This is the beam that carries two rotors on a folding drone arm. Datum is the rotor axis at mid-height; x points outward.

Inboard, the arm lies between decks 62 mm apart. Two upright sleeves, 16 mm in diameter, press through it at x = -370 (pivot) and x = -450 (lock). At x = 0 a motor mount enters from above and another from below. Each has a spigot of 35.8 x 36.7 mm, 10 mm deep, held by M4 cross screws 24 mm above or below mid-height. Motor leads enter at x = -17.5.

Two speed controllers, 68 x 14 x 36 mm, sit inside around x = -124 and need outside air. Each is held through its side wall by two M3 screws at x = -152, 12 mm above and below mid-height. Two 6 mm supply leads leave sideways between pivot and lock, on either side depending on the corner. A plug with a lamp closes the tip, held by an M3 screw from each side at x = 19, at mid-height.

Lift is 61 N in hover and about 105 N at most. Keep it light and stiff in twist. 120 a year.

A closed rectangular tube gives flat seats for the mounts and room for the electronics. I choose 40 x 60 mm with a 1.5 mm wall in 6061-T6. It leaves 37 mm inside for the spigots and for two 14 mm controllers back to back, and 60 mm fits between the decks.

The tube is sawn to 492 mm and milled from all four sides. Uncut it would weigh about 390 g, so the side walls get four 42 mm holes and the top five slots of 38 x 22 mm. The bottom has only two slots: beside the three inner side holes it stays whole. Both sides and the top are cut there already, so the section is open, and a fourth cut would let it twist still more.

Six narrow slots in each side wall let air reach the controllers. A 72 x 40 mm window near the root passes the leads. It goes through both sides, so one tube fits every corner. The sleeve seats are reamed through both walls at once to keep them in line.

The part in CadQuery (millimetres):

```python
"""Arm tube."""

import cadquery as cq

SIDES = (1, -1)
CLEAR = {3: 3.2, 4: 4.3, 5: 5.3, 6: 6.4}
ARM_W, ARM_H, ARM_WALL, ARM_RADIUS = 40, 60, 1.5, 2
ARM_ROOT, ARM_TIP, PIVOT_X, LOCK_X = -466, 26, -370, -450
SIDE_HOLE_D, SIDE_HOLES, ROOT_WINDOW, ROOT_WINDOW_X = 42, (-48, -194, -258, -322), (72, 40), -404
TOP_SLOT, TOP_SLOTS = (38, 22), range(-322, -60, 64)
BOTTOM_SLOTS = TOP_SLOTS[-2:]  # beside the three inner side holes the lower wall is whole, against twist
GRILLE, GRILLE_SLOTS = (4, 26), range(-143, -97, 9)
ESC_SCREW_X = -152
ESC_SCREW_Z = 12
SLEEVE_D = 16
MOUNT_SPIGOT = 36
MOUNT_RADIUS = 4
MOUNT_SCREW_Z = 24
PHASE_X = -17.5
PHASE_HOLE = 10
PLUG_SCREW_X = 19
ARM_INSIDE = (ARM_W - 2 * ARM_WALL, ARM_H - 2 * ARM_WALL)


def bar(width, height, radius):
    """A solid bar with rounded edges, as long as the arm."""
    return (
        cq.Workplane("YZ", origin=(ARM_ROOT, 0, 0))
        .rect(width, height)
        .extrude(ARM_TIP - ARM_ROOT)
        .edges("|X")
        .fillet(radius)
    )


part = bar(ARM_W, ARM_H, ARM_RADIUS).cut(bar(*ARM_INSIDE, ARM_RADIUS - ARM_WALL))

side_cuts = (
    cq.Workplane("XZ")
    .pushPoints([(x, 0) for x in SIDE_HOLES])
    .circle(SIDE_HOLE_D / 2)
    .pushPoints([(ROOT_WINDOW_X, 0)])
    .slot2D(*ROOT_WINDOW)
    .pushPoints([(x, 0) for x in GRILLE_SLOTS])
    .slot2D(GRILLE[1], GRILLE[0], 90)
    .pushPoints([(PLUG_SCREW_X, 0), *[(ESC_SCREW_X, s * ESC_SCREW_Z) for s in SIDES]])
    .circle(CLEAR[3] / 2)
    .pushPoints([(0, s * MOUNT_SCREW_Z) for s in SIDES])
    .circle(CLEAR[4] / 2)
    .extrude(ARM_W, both=True)
)
part = part.cut(side_cuts)

for way, slots in ((1, TOP_SLOTS), (-1, BOTTOM_SLOTS)):
    part = part.cut(
        cq.Workplane("XY")
        .pushPoints([(x, 0) for x in slots])
        .slot2D(*TOP_SLOT)
        .extrude(way * ARM_H)
    )

sleeves = (
    cq.Workplane("XY")
    .pushPoints([(PIVOT_X, 0), (LOCK_X, 0)])
    .circle(SLEEVE_D / 2)
    .extrude(ARM_H, both=True)
)
mount = (
    cq.Workplane("XY")
    .box(MOUNT_SPIGOT, ARM_INSIDE[0], 2 * ARM_H)
    .edges("|Z")
    .fillet(MOUNT_RADIUS)
)
phase = (
    cq.Workplane("XY")
    .center(PHASE_X, 0)
    .circle(PHASE_HOLE / 2 + 1)
    .extrude(ARM_H, both=True)
)

result = part.cut(sleeves).cut(mount).cut(phase)
```
